The two legs on each side of a folding chair need tying together near the ground. Design that tie.

Both legs are vertical 25 mm round tubes with axes 415 mm apart. Each is drilled 6.3 mm, front to back, at 88 and 117 mm above the floor. The tie lies between the legs, in their plane.

Swinging tube ends pass beside the legs above 150 mm, so stay below that. Keep at least 15 mm off the ground for grass and uneven decking.

When the sitter leans back, 200 N pushes the top of each side rearward. Shared over the side's four corners, about 500 mm apart in height, that is 25 N·m at each end of the tie. It gets wet and muddy, so open tube ends take our ribbed plastic bungs, whose heads add 1.5 mm. We need two per chair, 100,000 a year.

A straight bar between the legs would meet each at one point and do little against 25 N·m. I turn both ends up instead, so that each lies along its leg and takes both holes. The result is a shallow U of 25 x 1.5 tube in 6061-T6, with its upright ends 365 mm apart between axes, touching the legs.

The bottom run's axis is at 35 mm, which leaves 22.5 mm to the ground. The ends stop at 131 mm, or 132.5 mm with the bungs that keep rain and mud out of the U, clear of the swinging tubes. The corners are bent to 50 mm, two diameters, so the tube stays round.

The weakest section is at a rivet hole, where about 405 mm³ of modulus is left: 25,000 / 405 = 62 MPa. The rivets are the tighter point. With 29 mm between them, one is pulled with roughly 860 N, and round on round gives only line contact, so this joint goes on the test list.

Bend soft, age, drill through both ends in one setting, powder coat.

CAD program (FreeCAD, mm):

```python
"""Stretcher."""

import math

import FreeCAD as App
import Part
from FreeCAD import Vector

TUBE, BEND_R = 25, 50
WALL = 1.5
DEPTH = 415
STRETCHER_Z, STRETCHER_TOP, STRETCHER_RIVET_Z = 35, 131, (88, 117)  # its corners are bent round, not crushed
HOLE = 6.3

front, back = TUBE, DEPTH - TUBE
bend_z = STRETCHER_Z + BEND_R
mid = BEND_R * math.sqrt(0.5)

p1 = Vector(0, front, STRETCHER_TOP)
p2 = Vector(0, front, bend_z)
p3 = Vector(0, front + BEND_R, STRETCHER_Z)
p4 = Vector(0, back - BEND_R, STRETCHER_Z)
p5 = Vector(0, back, bend_z)
p6 = Vector(0, back, STRETCHER_TOP)

path = Part.Wire([
    Part.LineSegment(p1, p2).toShape(),
    Part.Arc(p2, Vector(0, front + BEND_R - mid, bend_z - mid), p3).toShape(),
    Part.LineSegment(p3, p4).toShape(),
    Part.Arc(p4, Vector(0, back - BEND_R + mid, bend_z - mid), p5).toShape(),
    Part.LineSegment(p5, p6).toShape(),
])


def sweep_circle(radius):
    profile = Part.Wire([Part.makeCircle(radius, p1, Vector(0, 0, 1))])
    return path.makePipeShell([profile], True, False)


stretcher = sweep_circle(TUBE / 2).cut(sweep_circle(TUBE / 2 - WALL))

rivet_holes = [
    Part.makeCylinder(HOLE / 2, DEPTH, Vector(0, 0, z), Vector(0, 1, 0))
    for z in STRETCHER_RIVET_Z
]

result = stretcher.cut(rivet_holes)
Part.show(result)
```
